One is needed, to hold a NEMA 17 stepper (42 mm square, M3 threads on a 31 mm square, 22 mm pilot) on the flat base of an indoor engraving machine; the datum is the base point under the shaft, in the plane of the motor's face, with x toward the motor's body, y rearward and z up. The shaft lies at z = 22.5 and carries a pulley with 39.2 mm flanges from x = -6.5 to -25.5 and a 27 mm hub on to -34.5; a short endless belt, centred on x = -20, drives a 15 mm shaft at y = 20, z = 60 with up to 34 N, and is tensioned by moving the motor along y. The base has M4 threads at x = -39, y = 6 and 32, which a driver must reach from above past that shaft, and it ends at y = 47.5.

The motor needs an upright face and a foot that slides, so one bend in 2.66 mm steel sheet does it, laser cut and zinc plated. Should someone set a pretension of 34 N in each run, twice what keeps the slack run taut at full load, the belt pulls the motor's shaft by 68 N at 20 mm from the face, or 1.36 N m, whatever the torque. The bend's weakest section, 22 mm wide beside the window, sees about 52 MPa, and even soft steel sheet yields only at 140 MPa or more. The motor bears less than the angle: a NEMA 17's shaft is commonly allowed about 28 N at that place. So the belt is to be set to 14 N in each run, which keeps the slack run taut up to a pull of 28 N; only a motor close to stalling pulls more.

The pulley's flanges come down to 2.9 mm above the base. Over a closed foot only 0.25 mm would remain, so a 20 mm wide window runs through foot and bend. The foot reaches x = -44, beyond the pulley's hub, and a 20 mm wide tail carries it to y = 42 for the rear screw. The two screws then stand in front of and behind the driven shaft. Their slots give 3 mm of adjustment each way.

The lower motor holes lie close to the bend and would be pulled out of shape, so all four are drilled after bending. The pilot hole is 22.4 mm.

CAD program (CadQuery, mm):

```python
"""Motor angle."""

import cadquery as cq

CLEARANCE = {3: 3.4, 4: 4.5}

MOTOR_W = 42
MOTOR_PILOT = 22
MOTOR_HOLES = 31
Y_MOTOR_H = 22.5
ANGLE_T, ANGLE_R, ANGLE_FOOT, ANGLE_CORNER = 2.66, 1.5, 44, 3
ANGLE_TAIL, ANGLE_RELIEF, ANGLE_SLOTS, ANGLE_ADJUST = 42, 24, [(-39, 6), (-39, 32)], 6  # a driver passes the pulleys and the cross shaft
ANGLE_PILOT = MOTOR_PILOT + 0.4
WINDOW_X, WINDOW_W, WINDOW_H, WINDOW_R = 29, 20, 7, 2  # through foot and bend, under the pulley's flanges

half, bend = MOTOR_W / 2, ANGLE_R + ANGLE_T

angle = (
    cq.Workplane("XZ")
    .polyline([(0, 0), (0, Y_MOTOR_H + half), (-ANGLE_T, Y_MOTOR_H + half), (-ANGLE_T, ANGLE_T), (-ANGLE_FOOT, ANGLE_T), (-ANGLE_FOOT, 0)])
    .close()
    .extrude(half, both=True)
)
angle = angle.edges("|Y").edges(cq.selectors.NearestToPointSelector((0, 0, 0))).fillet(bend)
angle = angle.edges("|Y").edges(cq.selectors.NearestToPointSelector((-ANGLE_T, 0, ANGLE_T))).fillet(ANGLE_R)

tail = (
    cq.Workplane("XY")
    .box(ANGLE_FOOT - ANGLE_RELIEF, ANGLE_TAIL - half, ANGLE_T, centered=False)
    .translate((-ANGLE_FOOT, half, 0))
)
angle = angle.union(tail).edges("(|X and >Z) or (|Z and >Y)").fillet(ANGLE_CORNER)

slots = (
    cq.Workplane("XY")
    .pushPoints(ANGLE_SLOTS)
    .slot2D(ANGLE_ADJUST + CLEARANCE[4], CLEARANCE[4], 90)
    .extrude(ANGLE_T)
)
foot_window = (
    cq.Workplane("XY")
    .box(WINDOW_X + bend, WINDOW_W, bend, centered=(False, True, False))
    .edges("|Z")
    .fillet(WINDOW_R)
    .translate((-WINDOW_X, 0, 0))
)
bend_window = (
    cq.Workplane("XY")
    .box(bend, WINDOW_W, WINDOW_H, centered=(False, True, False))
    .edges("|X")
    .fillet(WINDOW_R)
    .translate((-bend, 0, 0))
)
angle = angle.cut(slots).cut(foot_window).cut(bend_window)

motor_face = cq.Workplane("YZ", origin=(-ANGLE_T, 0, Y_MOTOR_H))
pilot = motor_face.circle(ANGLE_PILOT / 2).extrude(ANGLE_T)
screws = motor_face.rarray(MOTOR_HOLES, MOTOR_HOLES, 2, 2).circle(CLEARANCE[3] / 2).extrude(ANGLE_T)

result = angle.cut(pilot).cut(screws)
```
